- Houses the rotating torque-measuring shaft of a tightening spindle and passes the reaction from gearbox to offset gear drive: 13.3 Nm peak.
- Datum: rear end, where a collar's shoulder butts. The collar enters 14 mm: 28.46 mm pilot with O-ring for 6 mm, then M28 x 1 from 8 to 14 mm, right-handed. The reaction tends to undo this thread, so it is tightened to 50 Nm.
- Shaft's front bearing, 22 x 6 mm, at 94.4 to 100.4 mm; it must also hold the shaft in when the drive is off.
- Fixed coil, 24.96 x 13 mm, at 78 to 91 mm. The shaft carries a 23 mm wheel.
- The drive's face is at 105.4 mm; its 21.96 mm pilot enters 3.5 mm. Two of its four M5 threads are used, 45 mm apart, one 126° round from the electronics box.
- On the box side: a saddle, hollowed to sit on a 34 mm tube from 0 to 94 mm, with M3 screws at 32, 48 and 64 mm, a 6 mm sensor at 20.5 mm, coil leads in a 3.9 mm bush at 74 mm.
- Oil mist; handled in service. 1,000 yearly.

Only the front end needs screw lobes. The blank is an aluminium extrusion with the flange's diamond outline, and turning takes it down to a 34 mm tube behind an 8 mm flange. A 1.2 mm fillet joins them. Each M5 screw sees 13.3 / 0.045 = 300 N across it, little for two 5.5 mm holes in 6061. Tightening the collar asks more: with the tube held by these holes, each takes 50 / 0.045 = 1,110 N, or 28 MPa on 5 x 8 mm, which is still little. The collar then undoes at about 47 Nm, well above the 13.3 Nm reaction.

The stepped bore is turned on one axis. From the rear come a 28.5 mm mouth, M28 x 1, and 25 mm up to a shoulder that stops the coil. The shoulder's 19 mm hole lets the shaft through, and its other side locates the bearing in a 22 mm seat. A 22.7 mm groove takes a snap ring, so the shaft stays in when the drive is removed; 3.9 mm of seat is left for the pilot.

The 4.5 mm wall carries the M3 threads. The sensor hole is 6.8 mm and the lead hole 4.5 mm, both with clearance. Paint protects the outside.

CAD program (CadQuery, mm):

```python
"""Transducer tube. Its x points to the box."""

import math
import cadquery as cq


def start(steps, index):
    """Where that step begins."""
    return sum(step[1] for step in steps[:index])


MOTOR_LEN, GEARBOX_LEN, TRANSDUCER_LEN = 197, 50.9, 118.5
X_GEARBOX = MOTOR_LEN
X_TRANSDUCER = X_GEARBOX + GEARBOX_LEN
X_OFFSET = X_TRANSDUCER + TRANSDUCER_LEN
BOX_ROLL = 180
OFFSET_ROLL = 22
EDGE = 0.3  # lead-in chamfer
CLEAR = {2: 2.4, 3: 3.4, 4: 4.5, 5: 5.5}  # clearance holes
COLLAR = [(33.5, 13.1), (28.46, 2), (26.1, 2), (28.46, 2), (26.6, 2), (28, 6, 1)]  # pilot and thread
X_TUBE = X_TRANSDUCER + start(COLLAR, 1)
TUBE_D, TUBE_LEN, FLANGE_T, FLANGE_BLEND = 34, X_OFFSET - X_TUBE, 8, 1.2
TUBE_BORE = [(28.5, 7), (28, 7.5, 1), (28.2, 2), (25, 74.5), (19, 3.4), (22, 6), (22.7, 1.1), (22, 3.9)]
FLANGE_D, FLANGE_LOBE_D, FLANGE_PITCH, FLANGE_SKEW = 35.6, 12, 45, 32  # skew: from the output's direction
FLANGE_ANGLE = BOX_ROLL - OFFSET_ROLL - FLANGE_SKEW  # of the screws, on the tube
SADDLE_SCREWS = [32, 48, 64]
SENSOR_AT = 20.5
SENSOR_HOLE_D = 6.8
COIL_HOLE_AT = 74
COIL_PASSAGE_D = 4.5


def envelope(steps):
    """The steps with their grooves filled."""
    ds = [step[0] for step in steps]
    return [(max(min(ds[:i + 1]), min(ds[i:])), step[1]) for i, step in enumerate(steps)]


def corners(steps, edge=EDGE):
    """Radius and z along a stepped bore without its grooves, chamfered where a corner stands out."""
    rows, points = envelope(steps), []
    for i, (d, _) in enumerate(rows):
        for z, other, along in ((start(rows, i), i - 1, 1), (start(rows, i + 1), i + 1, -1)):
            rise = (rows[other][0] - d) / 2 if 0 <= other < len(rows) else math.inf
            c = min(edge, rise) if rise > 0.1 else 0
            for p in [(d / 2 + c, z), (d / 2, z + along * c)][::along]:
                if rise and (not points or math.dist(p, points[-1]) > 1e-6):
                    points.append(p)
    return points


def grooves(steps):
    """Start, width and floor diameter of each groove."""
    return [(start(steps, i), step[1], step[0]) for i, (step, rim) in enumerate(zip(steps, envelope(steps))) if step[0] != rim[0]]


def bore(steps, edge=EDGE):
    """What lies between the axis and a stepped bore."""
    points = corners(steps, edge)
    body = (
        cq.Workplane("XZ")
        .polyline([(0, points[0][1]), *points, (0, points[-1][1])])
        .close()
        .revolve(360, (0, 0), (0, 1))
    )
    for z, width, floor in grooves(steps):
        body = body.union(cq.Workplane("XY", origin=(0, 0, z)).circle(floor / 2).extrude(width))
    return body


def polar(radius, degrees):
    return radius * math.cos(math.radians(degrees)), radius * math.sin(math.radians(degrees))


def flange_outline():
    """A diamond: straight sides between the middle circle and two round lobes."""
    lean = math.degrees(math.acos((FLANGE_D - FLANGE_LOBE_D) / FLANGE_PITCH))
    (mx, my), (lx, ly) = polar(FLANGE_D / 2, lean), polar(FLANGE_LOBE_D / 2, lean)
    lx += FLANGE_PITCH / 2
    tip = (FLANGE_PITCH + FLANGE_LOBE_D) / 2
    return (
        cq.Workplane("XY")
        .transformed(rotate=(0, 0, FLANGE_ANGLE))
        .moveTo(lx, -ly)
        .threePointArc((tip, 0), (lx, ly))
        .lineTo(mx, my)
        .threePointArc((0, FLANGE_D / 2), (-mx, my))
        .lineTo(-lx, ly)
        .threePointArc((-tip, 0), (-lx, -ly))
        .lineTo(-mx, -my)
        .threePointArc((0, -FLANGE_D / 2), (mx, -my))
        .close()
    )


z_flange = TUBE_LEN - FLANGE_T

tube = cq.Workplane("XY").circle(TUBE_D / 2).extrude(TUBE_LEN).faces("<Z").edges().chamfer(EDGE)
tube = tube.union(cq.Workplane("XY", origin=(0, 0, z_flange)).circle(FLANGE_PITCH).extrude(FLANGE_T))
tube = tube.edges(
    cq.selectors.BoxSelector(
        (-TUBE_D / 2 - 1, -TUBE_D / 2 - 1, z_flange - 0.1),
        (TUBE_D / 2 + 1, TUBE_D / 2 + 1, z_flange + 0.1),
        boundingbox=True,
    )
).fillet(FLANGE_BLEND)
tube = tube.intersect(flange_outline().extrude(TUBE_LEN))
tube = tube.cut(bore(TUBE_BORE))
tube = tube.cut(
    cq.Workplane("XY")
    .polarArray(FLANGE_PITCH / 2, FLANGE_ANGLE, 360, 2)
    .circle(CLEAR[5] / 2)
    .extrude(TUBE_LEN)
)
for d, places in ((3, SADDLE_SCREWS), (SENSOR_HOLE_D, [SENSOR_AT]), (COIL_PASSAGE_D, [COIL_HOLE_AT])):
    tube = tube.cut(
        cq.Workplane("YZ", origin=(TUBE_D / 2, 0, 0))
        .pushPoints([(0, z) for z in places])
        .circle(d / 2)
        .extrude(-TUBE_D / 4)
    )

result = tube
```
